A pressure hull of 152.4 mm aluminium tube lies across an underwater vehicle, its axis 181 mm above the top of the deck. Two of these parts, 244 mm apart along the tube, carry it and stay on it for good, while hull and parts together must unbolt from the deck. Measured fore and aft from the tube's axis, the deck has 5.5 mm holes at 68 and 82 mm to each side, all in the part's middle plane. An opening in the deck begins 22 mm inboard of that plane. The hull weighs 9.5 kg, and a 3 g jerk at the davit puts 140 N on each part at the height of the axis, from any side. Everything is painted together, for sea water. The yearly need is 20.

Since the hull never leaves this part, I weld it on, which fixes the alloy: 6061-T6, like other weldable hull stock. A flat profile, laser-cut from 20 mm plate, gives foot, leg and saddle in one piece.

The saddle is cut to the tube's radius and is 90 mm wide, so it touches along a 96 mm arc for the fillet welds. The foot is 180 mm long and 15 mm high. Beyond 62 mm from the middle its top is flat, which leaves nuts and a spanner room at the four drilled holes. Its 20 mm width keeps 12 mm away from the deck's opening.

Between them the leg narrows to 34 mm through 45 mm radii. At that waist, 60 mm up, the jerk gives 140 × 121 = 16,900 N mm. Across the plate's thin direction that is 16,900 / 2,267 = 7.5 MPa, so the metal cut away is not missed, even near softened welds.

The part in OpenSCAD (millimetres):

```openscad
// Pedestal. y is up from the deck's top, x runs fore and aft from the tube's axis, and z goes through the plate's thickness.

$fn = 192;

CLEAR_5 = 5.5;
DECK_TOP = 233;
UPPER_Z = 414;
TUBE_D = 152.4;
PEDESTAL_T = 20;
PEDESTAL_FOOT = [180, 15];
PEDESTAL_TOP = 90;
PEDESTAL_WAIST = 34;
PEDESTAL_R = 45;
PEDESTAL_BOLTS = [68, 82];

height = UPPER_Z - DECK_TOP;
eps = 0.01;

// A rectangle centred on x that stands on y = 0.
module standing(width, height) {
    translate([-width / 2, 0])
        square([width, height]);
}

module profile() {
    difference() {
        union() {
            standing(PEDESTAL_FOOT[0], PEDESTAL_FOOT[1]);
            standing(PEDESTAL_WAIST + 2 * PEDESTAL_R, PEDESTAL_FOOT[1] + PEDESTAL_R);
            standing(PEDESTAL_TOP, height);
        }
        for (end = [-1, 1])
            translate([end * (PEDESTAL_WAIST / 2 + PEDESTAL_R), PEDESTAL_FOOT[1] + PEDESTAL_R])
                circle(r = PEDESTAL_R);
        translate([0, height])
            circle(d = TUBE_D);
    }
}

module leg() {
    difference() {
        linear_extrude(PEDESTAL_T)
            profile();
        for (x = PEDESTAL_BOLTS, end = [-1, 1])
            translate([end * x, -eps, PEDESTAL_T / 2])
                rotate([-90, 0, 0])
                    cylinder(d = CLEAR_5, h = PEDESTAL_FOOT[1] + 2 * eps);
    }
}

leg();
```
